A drone's landing leg, a carbon tube 25 mm outside and 22 mm in the bore, plugs onto this piece, which stays in a socket on the body so that the leg can be taken off by hand. With the socket's mouth as datum, the socket is a 20 mm bore, 36 mm deep, crossed by an M4 bolt 14 mm up, square to the plane in which the leg leans; the tube starts 2 mm below the mouth and is locked by an M4 thumb screw 36 mm below it, at right angles to the bolt. The leg leans 19° and its foot is 514 mm down its axis, where a hard landing on one leg pushes up with 613 N; 600 a year, outdoors.

The foot stands 514 mm × sin 19° = 167 mm to the side, so the landing bends the spigot by 103 N m at the socket's mouth. Its slimmest section there is 19.96 mm outside with a 14 mm bore. That gives 173 MPa, about a third of what 7075-T6 bears before yielding, and the bore saves weight where the metal does little.

The part is turned in one piece. A 25 mm collar, 2 mm thick, separates the two fits and passes the leg's push straight to the socket's face. Above it 30 mm stand in the socket; below it 55 mm, at 21.9 mm across, slide into the tube.

The cross bolt's 4.2 mm hole lies along the bending axis, where stress is low. The thumb screw gets an M4 thread through one wall, nearly 4 mm thick. Chamfered ends help both fits start. The finished part is anodised, because bare aluminium corrodes against wet carbon and the leg could seize on it.

The model, in OpenSCAD:

```openscad
// Leg spigot. Its collar bears on the socket at z = 0.

$fn = 96;

TUBE_D = 25;
TUBE_BORE = 22;
LEG_BOSS_L = 36;
SPIGOT_SEAT = 20;
SPIGOT_IN = 30;
SPIGOT_COLLAR = 2;
SPIGOT_OUT = 55;
SPIGOT_BORE = 14;
CROSS_BOLT_AT = 22;
CROSS_HOLE = 4.2;
LOCK_AT = 72;

// A solid of revolution about z, from [diameter, z] corners.
module turned(profile) {
    rotate_extrude()
        polygon([for (p = profile) [p[0] / 2, p[1]]]);
}

SPIGOT_TOP_D = SPIGOT_SEAT - 0.04;
SPIGOT_END_D = TUBE_BORE - 0.1;

end = -SPIGOT_COLLAR - SPIGOT_OUT;

module spigot() {
    difference() {
        turned([
            [SPIGOT_BORE, end],
            [SPIGOT_END_D - 2, end],
            [SPIGOT_END_D, end + 1],
            [SPIGOT_END_D, -SPIGOT_COLLAR],
            [TUBE_D, -SPIGOT_COLLAR],
            [TUBE_D, 0],
            [SPIGOT_TOP_D, 0],
            [SPIGOT_TOP_D, SPIGOT_IN - 1],
            [SPIGOT_TOP_D - 2, SPIGOT_IN],
            [SPIGOT_BORE, SPIGOT_IN]
        ]);
        translate([0, 0, LEG_BOSS_L - CROSS_BOLT_AT])
            rotate([0, 90, 0])
                cylinder(h = TUBE_D, d = CROSS_HOLE, center = true);
        translate([0, 0, LEG_BOSS_L - LOCK_AT])
            rotate([90, 0, 0])
                cylinder(h = TUBE_D, r = 2);  // M4
    }
}

spigot();
```
